- Job: rides up and down a turning steel screw and lifts a third of a robot's load plate.
- Datum: the screw's axis, and the lower end of the steel tube that stands on the nut (z 0).
- Tube: 50 mm outside, 30 mm bore, with three M4 threads on a 40 mm circle in its lower end.
- Screw: Tr20 x 4, 113 rpm, greased. At the upper hard stop its full thread ends at z 15.
- A 26 mm collar on the screw must stop the nut's underside at z -10.
- On its way the nut passes a 54 mm hole in a guard.
- Load from the tube: up to 1.6 kN down or 0.5 kN up at rest, 0.9 kN down in motion.
- Three nuts must carry their tubes level, so the thread has to start at a set angle to the M4 holes.
- 600 a year.

A steel screw turning under load wants a bronze partner, so I turn the nut from phosphor bronze bar.

It has a 50 mm flange below and a 30 mm body that centres in the tube. The tube stands on the flange, so the load goes straight into it. The three M4 screws bear the 0.5 kN of upward pull and keep the nut from turning with the screw. The flange is 10 mm thick, as the collar's height asks, and the screw heads sink 4.5 mm into it, clear of the collar.

The nut is 28 mm long. Both mouths are chamfered 3 mm, past the root of the thread, so no feather edge is left. That leaves 22 mm of full thread, up to z 15, where the screw's own thread ends. Its flanks cover about 620 mm², so 1.6 kN presses with 2.6 MPa.

The holes are counterbored while the nut sits on a master thread, which sets their angle to the thread.

CAD program (CadQuery, mm):

```python
"""Lift nut. Here z 0 is the underside of the flange, 10 mm below the brief's z 0."""

import math
import cadquery as cq


def polar(r, angle):
    return r * math.cos(math.radians(angle)), r * math.sin(math.radians(angle))


def ring_of(d, count, start=0):
    return [polar(d / 2, start + k * 360 / count) for k in range(count)]


CLEAR = {3: 3.4, 4: 4.5, 5: 5.5, 6: 6.6, 8: 9.0}
CBORE = {4: 8.0, 5: 9.5, 8: 14.0}
PLAY = 0.04
LEAD_IN = 0.5
LEAD = 4
SCREW_D = 20
NUT_L, NUT_D, NUT_FLANGE, NUT_CBORE, CARRIER_D, CARRIER_HOLES = 28, 30, 10, 4.5, 50, ring_of(40, 3, 60)
THREAD_CLEAR = 0.25
THREAD_PLAY = 0.1
NUT_MOUTH = 3  # both ends are chamfered past the thread's root, so it leaves no feather edge


def thread_groove(root_r, crest_r, z):
    """One turn of a 30 degree trapezoidal groove, right-handed, that starts on +x at z."""
    mean_r, out = SCREW_D / 2 - LEAD / 4, math.copysign(1, crest_r - root_r)
    half = lambda r: (LEAD / 2 + THREAD_PLAY) / 2 + out * (r - mean_r) * math.tan(math.radians(15))
    mouth_r = crest_r + out * 0.3
    path = cq.Wire.makeHelix(LEAD, LEAD, mean_r, center=cq.Vector(0, 0, z))
    return (
        cq.Workplane("XZ")
        .polyline([
            (root_r, z - half(root_r)),
            (mouth_r, z - half(mouth_r)),
            (mouth_r, z + half(mouth_r)),
            (root_r, z + half(root_r)),
        ])
        .close()
        .sweep(path, isFrenet=True)
    )


def nut_blank():
    bore_r = (SCREW_D - LEAD) / 2
    flange_r = CARRIER_D / 2
    body_r = (NUT_D - PLAY) / 2
    return (
        cq.Workplane("XZ")
        .polyline([
            (bore_r + NUT_MOUTH, 0),
            (flange_r - LEAD_IN, 0),
            (flange_r, LEAD_IN),
            (flange_r, NUT_FLANGE),
            (body_r, NUT_FLANGE),
            (body_r, NUT_L - LEAD_IN),
            (body_r - LEAD_IN, NUT_L),
            (bore_r + NUT_MOUTH, NUT_L),
            (bore_r, NUT_L - NUT_MOUTH),
            (bore_r, NUT_MOUTH),
        ])
        .close()
        .revolve(360, (0, 0, 0), (0, 1, 0))
    )


nut = (
    nut_blank()
    .faces("<Z")
    .workplane(origin=(0, 0, 0))
    .pushPoints(CARRIER_HOLES)
    .cboreHole(CLEAR[4], CBORE[4], NUT_CBORE, NUT_FLANGE)
)

groove = thread_groove(SCREW_D / 2 + THREAD_CLEAR, (SCREW_D - LEAD) / 2, 0)
for z in range(-LEAD - LEAD // 2, NUT_L + LEAD, LEAD):
    nut = nut.cut(groove.translate((0, 0, z)), clean=False)

result = nut
```
